A track roller turns on two sealed ball bearings, 20 × 47 × 14, and needs a fixed axle. From the roller's middle, the bearings occupy 38 to 52 mm on each side. Their inner rings are 28.6 outside, with the seals beyond. Loose spacers fill the room from the bearings to the supporting plates. The outermost plate face is at 70 on each side, and the plates have 20.3 mm holes. Rings, spacers and plates must end up clamped as one stack, and the roller must come out with ordinary spanners. On rough ground one roller can take half of the laden machine, 1,800 N, shared by its two bearings. Expect mud and hosing. We build 800 of these a year.

I turn this axle from 25 mm C45 bar and leave the bar's own surface as the collar. The collar fills the 76 mm between the bearings and bears on their inner rings, 28.6 outside, without reaching the seals.

The load doesn't turn relative to the inner rings, so they can slide on. The seats are 19.99 mm, and the ends are eased to 19.9 so that bearings, spacers and plates pass over them freely.

Each end is tapped M10, 26 deep, for a bolt and a wide washer. The axle is 139 long and stops 0.5 short of each outer plate face, so the washers press on the plates, not on the axle's ends.

For strength, 900 N acts 23 mm from the plate's middle: 20.7 N m. On 20 mm with a 10 mm thread inside, that is 28 MPa, which leaves plenty for shocks. Zinc plating keeps rust off. At 5 to 8 µm thick it adds 0.010 to 0.016 mm to a diameter, which would use up the play in the bearings, so the seats are turned to 19.975 and measure about 19.99 once plated.

The model, in FreeCAD:

```python
"""Wheel axle."""

from math import radians, tan
import FreeCAD as App
import Part
from FreeCAD import Vector

ROLLER_WIDTH = 104
CHEEK_U = 66
CHEEK = 4
END_RELIEF = 0.5  # axles and pins end this far short of what their bolts clamp
AXLE_END_U = CHEEK_U + CHEEK - END_RELIEF
SHAFT_PLAY = 0.1
LEAD_IN = 0.5
INNER_PLAY = 0.01
WHEEL_BEARING = (20, 28.6, 47, 14)
WHEEL_SEAT_U = ROLLER_WIDTH / 2 - WHEEL_BEARING[3]
AXLE_TAP = (10, 26)
THREADS = {3: (0.5, 3.4), 4: (0.7, 4.5), 5: (0.8, 5.5), 6: (1, 6.6), 8: (1.25, 9), 10: (1.5, 11), 12: (1.75, 13), 16: (2, 17)}


def outline(corners):
    """A face through corners (x, z)."""
    points = [Vector(x, 0, z) for x, z in corners]
    return Part.Face(Part.makePolygon(points + points[:1]))


def stepped(start, *steps, edge=LEAD_IN):
    """A turned contour as points (r, z), from steps (diameter, up to z). Standing corners are chamfered; a slight rise is a ramp."""
    points, z = [], start
    for k, (d, end) in enumerate(steps):
        r, corners = d / 2, []
        for n, place, inward in ((k - 1, z, edge), (k + 1, end, -edge)):
            rise = (d - steps[n][0]) / 2 if 0 <= n < len(steps) else r
            if rise > 0:
                corners.append([(r - edge, place)] * (rise > edge) + [(r, place + inward)])
            else:
                corners.append([(r, place)])
        points += corners[0] + corners[1][::-1]
        z = end
    return points


def half_section(outside):
    """The face that is revolved about Z to give a turned piece."""
    return outline(outside + [(0, outside[-1][1]), (0, outside[0][1])])


def drill_depth(thread, depth):
    return depth + 3 * THREADS[thread][0]


def end_tap(thread, depth, z, way):
    """Half section of a blind tapped hole on the axis, from the end at z that faces this way."""
    core, deep = (thread - THREADS[thread][0]) / 2, drill_depth(thread, depth)
    points = [(0, 0), (thread / 2, 0), (thread / 2, depth), (core, depth), (core, deep), (0, deep + core / tan(radians(59)))]
    return outline([(r, z - way * t) for r, t in points])


def bearing_shaft(bearing, collar, seat_u, end_u, edge=LEAD_IN):
    """A collar between two bearing seats, and ends that the bearings slide over."""
    d, out = bearing[0], seat_u + bearing[3]
    return stepped(-end_u, (d - SHAFT_PLAY, -out), (d - INNER_PLAY, -seat_u), (collar, seat_u), (d - INNER_PLAY, out), (d - SHAFT_PLAY, end_u), edge=edge)


WHEEL_AXLE = bearing_shaft(WHEEL_BEARING, 25, WHEEL_SEAT_U, AXLE_END_U)
outside = WHEEL_AXLE
taps = [(*AXLE_TAP, -1), (*AXLE_TAP, 1)]

piece = half_section(outside).revolve(Vector(0, 0, 0), Vector(0, 0, 1), 360)
for thread, depth, way in taps:
    section = end_tap(thread, depth, outside[-1 if way > 0 else 0][1], way)
    piece = piece.cut(section.revolve(Vector(0, 0, 0), Vector(0, 0, 1), 360))

result = piece
Part.show(result)
```
